Between a prosthetic hand's quick-disconnect wrist and the adapter on the wearer's arm sits a round housing that carries the load and holds the power supply. Positions count forward from its rear face.

Requirements:
- Rear: takes a 55 mm floor disc, 3 mm thick, with four M3 screws on a 23.2 mm radius at 35°, 145°, 215° and 325°, counted from the palm side toward the thumb.
- Front: a 50 mm ring is bonded in, with its rear face at 33 mm.
- Battery: 30 × 40 × 18.5 mm with 3 mm corners, lying from 4.5 to 23 mm on foam that pushes it forward. Its front face may swell by 4 mm. It must come out to the rear.
- A 1.6 mm circuit board has its front face at 30 mm. It lies from 9 to 24.5 mm off the axis, toward the back of the hand, and is 36 mm wide, narrowing to 16 mm at its outer edge. Its two screws stand 14.5 mm off the axis on that side, one 5.5 mm toward the thumb and the other 7.5 mm toward the little finger.
- A slide switch, 12.7 × 6.6 mm, is centred at 13 mm and an 8 mm round socket at 26.5 mm, both on the palm side.
- Load: 49 N across the hand, 127 mm ahead of the floor disc.
- 100 a year, with no mould available.

The shape is a tube full of ledges and bosses that face different ways. Sintered PA12 makes it in one piece without a tool.

The outside is 58 mm, which leaves 1.35 mm of wall round the floor disc's rebate. The main wall is 2.5 mm. At the front, a 50.2 mm bore ends in a 1 mm shoulder that sets the ring's depth.

Only the battery's corners may be held, since its face swells. Four ledges, 1.5 mm thick, are therefore cut back to a 43 mm circle, and the middle stays open. Nothing closes the rear, so the pack slides out once the floor is off.

The bench load makes 49 × 0.127 = 6.2 N m at the floor. Shared by two screw rows 26.6 mm apart, that is about 120 N a screw. Each screw gets a threaded insert in an 8.4 mm boss, 7.5 mm long.

A thickened flat land inside the wall carries switch and socket. A bar and a ledge support the circuit board, which two small tapping screws hold.

The model, in CadQuery:

```python
"""Sleeve. The battery slides out to the rear once the floor's four screws are out; the adapter keeps its setting.

z runs forward, with the rear face at z = -60; x points to the palm side and y to the thumb.
"""

import math
import cadquery as cq

SEAM = 0.2
BASE_X = -60
SLEEVE_D, SLEEVE_END, SLEEVE_WALL, SLEEVE_FLOOR = 58, -15.5, 2.5, -57
FLOOR_D, FLOOR_SCREW_R, FLOOR_SCREW_ANGLES, FLOOR_BOSS, FLOOR_BOSS_LENGTH = 55, 23.2, (35, 145, 215, 325), 8.4, 7.5
BATTERY, BATTERY_HEIGHT, BATTERY_ROUND, BATTERY_PLAY = (30, 40), 18.5, 3, 0.5  # two pouch cells
FOAM_THICK, FOAM_SQUEEZE, LEDGE_BORE, LEDGE_THICK = 2, 0.5, 43, 1.5  # the battery is held by its corners, and its face may swell by 4 mm
SUPPLY_BOARD = ((-9, 18), (-17, 18), (-24.5, 8))
SUPPLY_X = -30
SUPPLY_SCREWS = ((-14.5, -5.5), (-14.5, 7.5))
PANEL_D, PANEL_FACE, PANEL_THICK, PANEL_DEPTH, SWITCH_X, SOCKET_X = 8, 27.5, 3, 6, -47, -33.5
SWITCH_LENGTH = 12.7
SWITCH_WIDTH = 6.6
WRIST_D = 50
RING_END = -27

BATTERY_TOP = SLEEVE_FLOOR + FOAM_THICK - FOAM_SQUEEZE + BATTERY_HEIGHT
FLOOR_SCREWS = [
    (FLOOR_SCREW_R * math.cos(math.radians(angle)), FLOOR_SCREW_R * math.sin(math.radians(angle)))
    for angle in FLOOR_SCREW_ANGLES
]

r, seat, room, rebate = SLEEVE_D / 2, WRIST_D / 2 + 0.1, SLEEVE_D / 2 - SLEEVE_WALL, FLOOR_D / 2 + 0.15
floor = cq.Workplane("XY", origin=(0, 0, SLEEVE_FLOOR))

# corner ledges and screw bosses around the battery
corner_x, corner_y = BATTERY[0] / 2 - 5, BATTERY[1] / 2 - 5
battery = (
    floor.rect(BATTERY[0] + 2 * BATTERY_PLAY, BATTERY[1] + 2 * BATTERY_PLAY)
    .extrude(BATTERY_TOP - SLEEVE_FLOOR)
    .edges("|Z")
    .fillet(BATTERY_ROUND + BATTERY_PLAY)
)
fittings = (
    floor.rarray(r + corner_x, r + corner_y, 2, 2)
    .rect(r - corner_x, r - corner_y)
    .extrude(BATTERY_TOP + LEDGE_THICK - SLEEVE_FLOOR)
    .cut(floor.circle(LEDGE_BORE / 2).extrude(RING_END - SLEEVE_FLOOR))
    .union(floor.pushPoints(FLOOR_SCREWS).circle(FLOOR_BOSS / 2).extrude(FLOOR_BOSS_LENGTH))
    .cut(battery)
)

# land for switch and socket
land_x = PANEL_FACE - PANEL_THICK
land = cq.Workplane("XY", origin=(land_x, 0, SLEEVE_FLOOR)).box(
    r - land_x, 21, RING_END - 0.5 - SLEEVE_FLOOR, centered=(False, True, False)
)

# bar and ledge under the supply board
bar = cq.Workplane("XY", origin=(SUPPLY_SCREWS[0][0], 0, SUPPLY_X)).box(
    6, 2 * r, RING_END - SUPPLY_X, centered=(True, True, False)
)
ledge = cq.Workplane("XY", origin=(-r, 0, SUPPLY_X)).box(
    SUPPLY_BOARD[-1][0] + 1 + r, 2 * r, RING_END - 0.5 - SUPPLY_X, centered=(False, True, False)
)
fittings = (
    fittings.union(land)
    .union(bar)
    .union(ledge)
    .intersect(floor.circle(room + 0.5).extrude(RING_END - SLEEVE_FLOOR))
)

outside = [(rebate, BASE_X), (r, BASE_X), (r, SLEEVE_END - 3), (r - 0.3, SLEEVE_END - 2.7), (r - 0.3, SLEEVE_END)]
inside = [
    (seat, SLEEVE_END),
    (seat, RING_END),
    (seat - 1, RING_END),
    (seat - 1, RING_END - 1),
    (room, RING_END - 2.5),
    (room, SLEEVE_FLOOR),
    (rebate, SLEEVE_FLOOR),
]
part = cq.Workplane("YZ").polyline(outside + inside).close().revolve(360, (0, 0, 0), (0, 1, 0))
part = part.faces("<Z").edges(cq.selectors.RadiusNthSelector(-1)).fillet(0.8)
part = part.faces(">Z").edges(cq.selectors.RadiusNthSelector(-1)).fillet(0.6)
part = part.union(fittings)

# screw holes for the floor and the supply board
part = part.cut(floor.pushPoints(FLOOR_SCREWS).circle(4 / 2).extrude(FLOOR_BOSS_LENGTH - 1.5))
part = part.cut(
    cq.Workplane("XY", origin=(0, 0, SUPPLY_X))
    .pushPoints([(x, -y) for x, y in SUPPLY_SCREWS])
    .circle(1.3 / 2)
    .extrude(RING_END - SUPPLY_X)
)

# switch and socket openings
part = part.cut(
    cq.Workplane("YZ", origin=(PANEL_FACE - PANEL_DEPTH, 0, SWITCH_X))
    .rect(SWITCH_LENGTH + SEAM, SWITCH_WIDTH + SEAM)
    .extrude(PANEL_DEPTH + 2)
)
part = part.cut(
    cq.Workplane("YZ", origin=(PANEL_FACE, 0, SOCKET_X)).circle((PANEL_D + 2.4) / 2).extrude(2)
)
part = part.cut(
    cq.Workplane("YZ", origin=(PANEL_FACE - PANEL_DEPTH, 0, SOCKET_X))
    .circle((PANEL_D + SEAM) / 2)
    .extrude(PANEL_DEPTH)
)

result = part
```
